Growers swap the tool head of a greenhouse robot, and this part stays on the wrist so that a finished head can be put on without reaching behind its equipment. The wrist has an ISO 9409-1-50-4-M6 flange: from its axis, a 31.5 mm recess 6 mm deep, four M6 threads on a 50 mm circle at 45° and a 6 mm pin at (0, 25), with a 76 mm barrel behind it. The head's plate, 74 mm wide, has M4 threads at (±30, ±30) and 4 mm dowels at (±26, 1), and can be recessed up to 5 mm for this part, with 11.5 mm pockets, 4 mm deeper, over the M6 screws; the joint passes 28 N·m in damp air, and 300 are needed a year.

Two screw patterns must not get in each other's way. The M6 screws go in from the front before the head arrives, and their button heads, 3.3 mm high, lie in the pockets of the head's plate; the M4 screws come from behind, where their 7 mm heads clear the 76 mm barrel by 0.9 mm.

I mill a 4 mm plate of 6061-T6 with a spigot of 31.46 mm, 4 mm long, in one piece. The spigot alone centres it. The 6 mm pin stands in a slot that points at the axis, so pin and spigot can't fight. For the head, one dowel has a reamed hole and the other a slot along the line between them.

If the 6 mm pin took all the torque, it would bear 28 / 0.025 = 1120 N, or about 50 MPa on the slot's wall. The outline keeps to the head plate's 74 mm width. The part is tumbled, then painted with its spigot, both faces, holes and slots masked: a coat of 0.05 mm would make the spigot 31.56 mm, too big for the recess.

The model, in CadQuery:

```python
"""Head adapter."""

import cadquery as cq

BREAK = 0.3
SLIP = 0.04
CLEAR = {2.5: 2.9, 3: 3.4, 4: 4.5, 6: 6.6, 8: 9}
ISO_PCD = 50
ISO_RECESS = 31.5
ISO_PIN = 6
PLATE_W = 74
PLATE_TOP = 40
PLATE_CORNER = 11
PLATE_SPIGOT = 4
ADAPTER_T = 4
ADAPTER_BOTTOM = -37
HEAD_SCREWS = [(x, y) for x in (-30, 30) for y in (-30, 30)]
HEAD_DOWELS, HEAD_DOWEL_D, HEAD_SLOT = [(-26, 1), (26, 1)], 4, 1


def plate_outline(bottom):
    half, top, corner = PLATE_W / 2, PLATE_TOP, PLATE_CORNER
    return [(-half, bottom), (half, bottom), (half, top - corner), (half - corner, top), (corner - half, top), (-half, top - corner)]


def adapter_slot(body, at, d, angle):
    """The flange's pin and the plate's second dowel only clock: their slots point at the spigot and at the first dowel."""
    width = d + SLIP
    return (
        body.faces(">Z").workplane(origin=(0, 0, 0))
        .pushPoints([at])
        .slot2D(HEAD_SLOT + width, width, angle)
        .cutThruAll()
    )


# ISO 9409-1 spigot
spigot = (
    cq.Workplane("XY")
    .circle((ISO_RECESS - SLIP) / 2)
    .extrude(-PLATE_SPIGOT)
    .faces("<Z").edges()
    .chamfer(BREAK)
)

adapter = (
    cq.Workplane("XY")
    .polyline(plate_outline(ADAPTER_BOTTOM))
    .close()
    .extrude(ADAPTER_T)
    .edges("|Z")
    .fillet(2)
    .union(spigot)
)

adapter = adapter_slot(adapter, (0, ISO_PCD / 2), ISO_PIN, 90)
adapter = adapter_slot(adapter, HEAD_DOWELS[1], HEAD_DOWEL_D, 0)

adapter = (
    adapter.faces(">Z").workplane(origin=(0, 0, 0))
    .polarArray(ISO_PCD / 2, 45, 360, 4)
    .hole(CLEAR[6])
    .faces(">Z").workplane(origin=(0, 0, 0))
    .pushPoints(HEAD_SCREWS)
    .hole(CLEAR[4])
    .faces(">Z").workplane(origin=(0, 0, 0))
    .pushPoints(HEAD_DOWELS[:1])
    .hole(HEAD_DOWEL_D)
)

result = adapter
```
